- A conductor in a solar junction box, where ribbon, diode and sometimes the outgoing lead meet. It also spreads the diode's heat: up to 5.5 W, shared by two such pieces.
- Datum: the box's centre, at the height of the seats.
- Seats: two plastic posts at x = 18, y = ±7 mm, with 2 mm pins to be melted over.
- A ribbon 6 mm wide rises at x = 2 and is folded down to x = 12, on y = 0. It needs 3 mm of air before it meets this piece.
- The diode's lead, 2.2 mm wide, reaches x = 14 at y = 9.5 or −9.5, depending on the side of the box.
- On some, a lead's core is welded on from x = 22.5 to 30.5.
- Box walls at x = 38 and y = ±16. Potting ends 8.5 mm up and must cover live metal by 3 mm.
- 12.65 A; 6,000,000 a year.

Heat decides this piece more than current does. Copper 0.8 mm thick and 29 mm wide carries 12.65 A at about 0.5 A/mm², and the spare metal spreads the diode's loss into the potting.

Two edges are bent up to 5 mm. They add about a quarter to the surface without a larger box, and 3.5 mm of potting still covers them. The inside radius is 0.8 mm, one thickness.

The plate starts at x = 5.5, which leaves the ribbon 3.3 mm, and ends at 30.5 under the full length of the welded core. It is symmetrical about y = 0, so one stamping serves both sides of the box.

The 2.4 mm holes give the pins 0.2 mm of play all round and lie well clear of the bends. After stamping, the plate is tumbled and tinned 5 µm thick for soldering.

CAD program (FreeCAD, mm):

```python
"""Terminal plate. Two edges are bent up to shed the diode's heat."""

import FreeCAD as App
import Part
from FreeCAD import Vector

POST_Y = 7
PLATE_X = 5.5
PLATE_L = 25
PLATE_W = 29
PLATE_T = 0.8
PLATE_R = 0.8
PLATE_HOLE = 2.4
FIN_H = 5
POST_X = PLATE_X + PLATE_L / 2


def round_bottom(box, z, radius):
    """Round the two bottom edges along x of a box that is centred on y = 0."""
    edges = [
        e for e in box.Edges
        if abs(e.CenterOfMass.z - z) < 1e-6 and abs(e.CenterOfMass.y) > 1e-6
    ]
    return box.makeFillet(radius, edges)


outer = Part.makeBox(PLATE_L, PLATE_W, FIN_H, Vector(PLATE_X, -PLATE_W / 2, 0))
outer = round_bottom(outer, 0, PLATE_R + PLATE_T)

inner = Part.makeBox(
    PLATE_L + 2,
    PLATE_W - 2 * PLATE_T,
    FIN_H,
    Vector(PLATE_X - 1, -PLATE_W / 2 + PLATE_T, PLATE_T),
)
inner = round_bottom(inner, PLATE_T, PLATE_R)

holes = [
    Part.makeCylinder(PLATE_HOLE / 2, PLATE_T + 2, Vector(POST_X, y, -1))
    for y in (-POST_Y, POST_Y)
]

plate = outer.cut(inner)
for hole in holes:
    plate = plate.cut(hole)

result = plate.removeSplitter()
Part.show(result)
```
